A spraying drone lands on two runners, and this is the runner. Measure from its middle. Two leg fittings grip it at ±80 mm; each has a 20 mm seat and is 47 mm long. Three foam sleeves, 112 mm long with a 19.4 mm bore, push on: one between the fittings and one at each end.

Full, the machine weighs 25.9 kg, with its centre of mass above the runner's middle and 330 mm off the ground. It has to stand on a 30 degree bank facing up or down the slope. A level 3 g landing puts 381 N on each runner, spread over the three sleeves. Wet grass, mud and chemicals. The whole machine is lifted by hand, so grams count. 400 a year.

Stock tube cut to length does the job. I take carbon-reinforced phenolic laminate, which doesn't corrode and weighs little more than half of what aluminium would. It is ground to 19.94 mm to slide into the 20 mm seats, with a 2 mm wall.

On a 30 degree bank the runner must reach 330 x tan 30 = 190 mm each way. The end sleeves need 216 mm to fit outside the fittings. I make it 570 mm long, or 285 mm each way, which holds to about 40 degrees.

On landing, each end sleeve pushes with 127 N, 125 mm outside its fitting. That bends the tube with 16 N m, or 34 MPa. A nose-first landing would load one end much more and belongs in the drop test. There are no holes: the fittings clamp, and a hole would weaken the tube just where it bends most.

CAD program (build123d, mm):

```python
"""Skid. It runs along z from one end, at z = 0, so its middle is at z = 285."""

from functools import cache
from build123d import *

TUBE_PLAY = 0.06  # the tubes are sold ground, so much under their sockets
LEG_D, LEG_WALL = 20, 2
SKID_LENGTH = 570


def ring(outside, bore, height):
    with BuildPart() as part:
        with BuildSketch():
            Circle(outside / 2)
            Circle(bore / 2, mode=Mode.SUBTRACT)
        extrude(amount=height)
    return part.part


def ground_tube(size, wall, length):
    return ring(size - TUBE_PLAY, size - TUBE_PLAY - 2 * wall, length)


@cache
def make_skid():
    return ground_tube(LEG_D, LEG_WALL, SKID_LENGTH)


result = make_skid()
```
